- Ties together the two handle rails of a hanging sheet lifter and carries its hand valve.
- Datum: the lifter's mid-plane, and this part's own centreline, which runs across the lifter.
- The rails are tubes 20 mm wide and 40 mm high, at the same height. On the centreline their inner faces are 318.7 mm from the mid-plane, and each rail opens outward by 12° toward the operator.
- A threaded socket, 24.9 mm in diameter and 36 mm long, sits on the mid-plane and points fore and aft. A valve screws into its front, a gauge and filter into its back, about 1 kg in all.
- A sensor bracket is welded underneath, within 13 mm of the mid-plane.
- Allow a 200 N hand pull on the valve.
- All joints are welded, then powder coated and stoved. 300 a year.

The rails' own section, 20 x 40 x 2 mm in S235, suits this part: its 40 mm height matches theirs and leaves 7.5 mm of wall above and below the socket. It is sawn from stock tube.

Both ends are mitred at 12°, so their front and back walls lie flat on the splayed rails. The top and bottom walls meet the rails' rounded corners, of 3 mm radius. That leaves a groove, which opens from 0.2 mm at the wall's inside to 3 mm at its outside, and the weld must fill it. The length on the centreline is 637 mm.

A 25 mm hole goes through both walls at the middle. The socket passes right through and is welded at the front and back, so a pull on the valve reaches both walls. As a simple span, 200 N x 637 / 4 = 32 N m, which gives under 60 MPa at the hole even without the socket's help.

Welding closes the tube completely. A 3 mm vent in its underside, 60 mm from the middle and clear of the bracket, lets hot air out.

The part in CadQuery (millimetres):

```python
"""Cross tube."""

import math
import cadquery as cq

RAIL_TUBE = (20, 40, 2, 3)
PLATE = 12
VENT = 3  # lets the air out of a closed tube while it is welded and stoved
UPRIGHT_X = 245
RAIL_Y = -72
RAIL_ROOT = 90
RAIL_SPLAY = 12
RAIL_BEND = 80
RAIL_X = UPRIGHT_X + PLATE / 2 + RAIL_TUBE[0] / 2
SPLAY = math.radians(RAIL_SPLAY)
RAIL_CORNER = RAIL_BEND * math.tan(SPLAY / 2)
CROSS_VENT_X = 60
CROSS_Y = -490
CROSS_HALF = RAIL_X + (RAIL_Y - RAIL_ROOT - RAIL_CORNER - CROSS_Y) * math.tan(SPLAY) - RAIL_TUBE[0] / 2 / math.cos(SPLAY)
SOCKET_HOLE = 25


def box_tube(tube, length):
    width, height, wall, corner = tube
    outer = cq.Workplane("XY").box(length, width, height).edges("|X").fillet(corner)
    inner = (
        cq.Workplane("XY")
        .box(length, width - 2 * wall, height - 2 * wall)
        .edges("|X")
        .fillet(corner - wall)
    )
    return outer.cut(inner)


width, height, wall, _ = RAIL_TUBE
slant = width * math.tan(SPLAY)

# plan outline with the splayed ends
plan = (
    cq.Workplane("XY")
    .polyline([
        (-CROSS_HALF - slant, -width),
        (CROSS_HALF + slant, -width),
        (CROSS_HALF - slant, width),
        (-CROSS_HALF + slant, width),
    ])
    .close()
    .extrude(height, both=True)
)
socket = cq.Workplane("XZ").circle(SOCKET_HOLE / 2).extrude(width, both=True)
vent = (
    cq.Workplane("XY", origin=(CROSS_VENT_X, 0, -height / 2))
    .circle(VENT / 2)
    .extrude(2 * wall)
)

result = (
    box_tube(RAIL_TUBE, 2 * (CROSS_HALF + width))
    .intersect(plan)
    .cut(socket)
    .cut(vent)
)
```
